- A push key under a handset's display, for patients with weak or gloved fingers.
- It stands loose on the circuit board, which is the datum, and is held down by the front panel, whose inner face lies 5.5 mm above.
- Panel opening: an oval of 11.5 x 7.5 mm. The panel's outer rim is 7.5 mm above the board, and its face round the opening is sunk to 7.1 mm; the key should stand a little over both.
- A small switch sits on the board under the middle. Leave it 2.2 mm of height.
- Three such keys stand in a row, 16 mm apart.
- Fingers and disinfectant; splashes shouldn't run straight on to the board.
- 900 a year.

The key must spring back, seal a little and stay put without a fastener. Moulded silicone does all three in one piece.

The crown is an 11 x 7 mm oval, 0.25 mm clear of the panel all round. It is 8.7 mm high, so it stands 1.2 mm over the rim and 1.6 mm over the face round it, and its top edge is rounded to 0.8 mm.

Round its foot runs a skirt of 14 x 10 mm, 5.5 mm high. It fills the space between board and panel, so the key can't fall out and splashes meet a wall round the switch. Neighbouring skirts keep 2 mm apart.

Inside, the key is hollow to 5.2 mm, which leaves a web between crown and skirt that is 0.3 mm thick and 0.5 mm wide. A 3 mm plunger hangs from the crown and ends 2.2 mm above the board, over the switch. A web 1 mm thick would be too stiff for weak fingers. If the switch travels 0.25 mm, the web shears by half its width; at a shear modulus of about 0.5 MPa its 29 mm² would take up to 0.5 x 0.5 x 29 = 7 N, less what the skirt yields, and the switch's own force comes on top. At 0.3 mm the web has only 8.7 mm² and takes 0.5 x 0.5 x 8.7 = 2.2 N at most. How hard the key presses has to be tried on first samples, since the web is short.

CAD program (CadQuery, mm):

```python
"""Soft key."""

import cadquery as cq

CASE_H = 16
CASE_WALL = 2
PANEL_Z = 8.5
SOFT_KEY = (11, 7)


def oval(size, more, height):
    return cq.Workplane("XY").ellipse(size[0] / 2 + more, size[1] / 2 + more).extrude(height)


size = SOFT_KEY

skirt, top = CASE_H - CASE_WALL - PANEL_Z, CASE_H + 1.2 - PANEL_Z
plunger = cq.Workplane("XY", origin=(0, 0, 2.2)).circle(3 / 2).extrude(skirt - 2.2)

result = (
    oval(size, 0, top)
    .faces(">Z")
    .edges()
    .fillet(0.8)
    .union(oval(size, 1.5, skirt))
    .cut(oval(size, 0.5, skirt - 0.3))  # the web is 0.3 thick, to spare weak fingers
    .union(plunger)
)
```
